An open AT5 belt, 16 mm wide with steel cords, is closed into a loop by clamping both ends, toothed side up, onto a sliding block. This piece lies on the teeth. From the point where the ends meet, four M4 screws come up through the block at 20 mm along and 13 mm across, and end 7.3 mm above the band between the teeth. The belt is tensioned to 400 N and pulls with up to 880 N. At the ends of its 300 mm stroke, the piece faces fixed plates 39 mm behind and 45 mm ahead of that point. A fitter must be able to release the belt with a hex key; 20 are needed a year.

Friction alone should not hold a belt with steel cords, so the plate locks its teeth. It is milled from aluminium 6061-T6, with 14 cross grooves at 5 mm pitch, seven for each end. At 880 N each tooth takes 126 N. Eight a side would need 40 mm behind the joint, where only 39 mm are free. The plate is 72 mm long and leaves 3 mm there.

The grooves are 3.7 mm wide and 1.3 mm deep, 0.1 mm more than the belt's teeth each way, so the ridges between them press on the band and not on the tips.

The plate is 36 mm wide, with the screws outside the belt's edges. At 8 mm thick it gives each M4 thread about 6 mm of engagement. The threads are in the plate itself, so no nuts have to be held.

The model, in OpenSCAD:

```openscad
// Belt end plate, drawn upside down: its grooved side, which lies on the belt, is on z = 0, and the belt's ends meet at x = 0.

$fn = 96;
eps = 0.01;

BOTH = [-1, 1];
CLEAR_4 = 4.5;
BELT_PITCH = 5;
CLAMP_W = 36;
CLAMP_T = 8;
GROOVE_W = 3.7;
GROOVE_H = 1.3;
length = 72;
teeth = 14;  // seven teeth hold each end of the belt
holes = [for (a = BOTH, b = BOTH) [a * 20, b * 13]];

module groove() {
    translate([-GROOVE_W / 2, -CLAMP_W / 2 - eps, -GROOVE_H])
        cube([GROOVE_W, CLAMP_W + 2 * eps, GROOVE_H + eps]);
}

module counterbore_hole() {
    translate([0, 0, -CLAMP_T - eps])
        cylinder(d = 4, h = CLAMP_T + 2 * eps);
    translate([0, 0, -GROOVE_H])
        cylinder(d = CLEAR_4, h = GROOVE_H + eps);
}

module plate() {
    difference() {
        translate([-length / 2, -CLAMP_W / 2, -CLAMP_T])
            cube([length, CLAMP_W, CLAMP_T]);
        for (i = [0 : teeth - 1])
            translate([(i - (teeth - 1) / 2) * BELT_PITCH, 0, 0])
                groove();
        for (p = holes)
            translate(p)
                counterbore_hole();
    }
}

plate();
```
